- Holds the right end of a microscope slide, 26 mm wide and 1 mm thick. Slides vary from 75 to 76.2 mm in length, and the user sets this part to suit. The left end rests on a fixed stop 38.1 mm from the datum.
- Datums: the middle of a 76.2 mm slide, its back edge, and the plate under it.
- The carrier behind the slide is 1.2 mm high for the first 3.3 mm, then 2.6 mm high back to an upright wall 9.5 mm behind the slide's edge.
- One M2.5 thumb screw with a 4.2 mm shoulder clamps the part to the carrier, 35.5 mm right of the middle and 5.5 mm behind the slide's edge.
- An objective 13.8 mm across may reach 3.4 mm behind the slide's edge, with its axis up to 23.5 mm right of the middle.
- Loading a slide takes under 2 N.
- It is wiped often with 70% ethanol and meets immersion oil.
- 300 are needed a year.

Ethanol would lift a lacquer here, so the finger is bare nickel silver, milled from flat.

It is an L: a foot on the carrier and a blade along the end of the slide.

- The screw passes a slot 2.8 mm wide with 1.6 mm of travel. The opening for the slide therefore runs from 74.9 to 76.5 mm, which covers the range.
- One screw alone would let the finger swing. The foot's back edge, over 27 mm long, lies against the wall and keeps it square while it is shifted.
- The foot is 1.1 mm thick on the ledge, and the underside steps down over the lower front with 0.1 mm to spare.
- Where the objective passes, the foot starts 3.8 mm behind the slide's edge and clears it by 0.4 mm.
- The blade hangs 0.1 mm above the plate, so it catches a 1 mm slide without scraping.
- The 1.6 mm cutter radius in the inner corner begins 0.4 mm behind the slide, so the glass corner does not ride on it.

Nine engraved lines and a 2.5 mm hole mark the foot.

The model, in CadQuery:

```python
"""Right finger. x = 0 is the middle of a 76.2 mm slide, y = 21 its back edge, z = 0 the plate under it."""

import cadquery as cq

CLEAR = {1.6: 1.8, 2: 2.3, 2.5: 2.8, 3: 3.4, 4: 4.5, 5: 5.5}
TICK = 0.2  # depth of engraved ticks
CROSS_Y = 21
WALL_Y = 33
WALL_T = 2.5
LEDGE_T = 2.6
SILL_Y, SILL_T = 24.3, 1.2  # the front of the ledge passes under the nose of an objective
SLIDE_L = 76.2
FINGER_T = 1.1
FINGER_SCREW = (35.5, 26.5)
FINGER_SLOT = (-0.3, 1.3)
FINGER_STEP = SILL_T + 0.1


def outline(corners, start, end):
    """A polygon; a third number rounds that corner."""
    body = (
        cq.Workplane("XY", origin=(0, 0, start))
        .polyline([c[:2] for c in corners])
        .close()
        .extrude(end - start)
    )
    for u, v, radius in (c for c in corners if len(c) == 3):
        corner = cq.selectors.NearestToPointSelector((u, v, (start + end) / 2))
        body = body.edges("|Z").edges(corner).fillet(radius)
    return body


def block(xs, ys, zs):
    return cq.Workplane("XY", origin=(xs[0], ys[0], zs[0])).box(
        xs[1] - xs[0], ys[1] - ys[0], zs[1] - zs[0], centered=False
    )


def span(width, middle=0):
    return middle - width / 2, middle + width / 2


def ticks(body, lines):
    """Engraves a vee along each (start, end)."""
    for start, end in lines:
        vee = (
            cq.Workplane("XZ", origin=start)
            .polyline([(0, -TICK), (2 * TICK, TICK), (-2 * TICK, TICK)])
            .close()
            .extrude(start[1] - end[1])
        )
        body = body.cut(vee)
    return body


FINGER_LINES = [[(x, SILL_Y + y, LEDGE_T + FINGER_T) for y in (0.2, 2.5)] for x in range(19, 28)]

edge, back = SLIDE_L / 2, WALL_Y - WALL_T
corners = [(13, SILL_Y + 0.5), (29, SILL_Y + 0.5, 5), (33.5, 23), (edge, 23, 1.6), (edge, 17), (edge + 0.6, 6, 60), (edge, -7, 0.9), (edge + 2.2, -7.4, 0.9),
           (edge + 4.2, 6, 60), (edge + 2.5, back), (13, back)]

slot = (
    cq.Workplane("XY")
    .center(FINGER_SCREW[0] + sum(FINGER_SLOT) / 2, FINGER_SCREW[1])
    .slot2D(FINGER_SLOT[1] - FINGER_SLOT[0] + CLEAR[2.5], CLEAR[2.5])
    .extrude(5)
)
hole = cq.Workplane("XY").center(16, 27.6).circle(2.5 / 2).extrude(5)

finger = (
    outline(corners, 0.1, LEDGE_T + FINGER_T)
    .cut(block(span(100), (CROSS_Y - 0.3, WALL_Y), (0, FINGER_STEP)))
    .cut(block(span(100), (SILL_Y - 0.3, WALL_Y), (0, LEDGE_T)))
    .cut(slot)
    .cut(hole)
)
finger = ticks(finger, FINGER_LINES)

result = finger
```
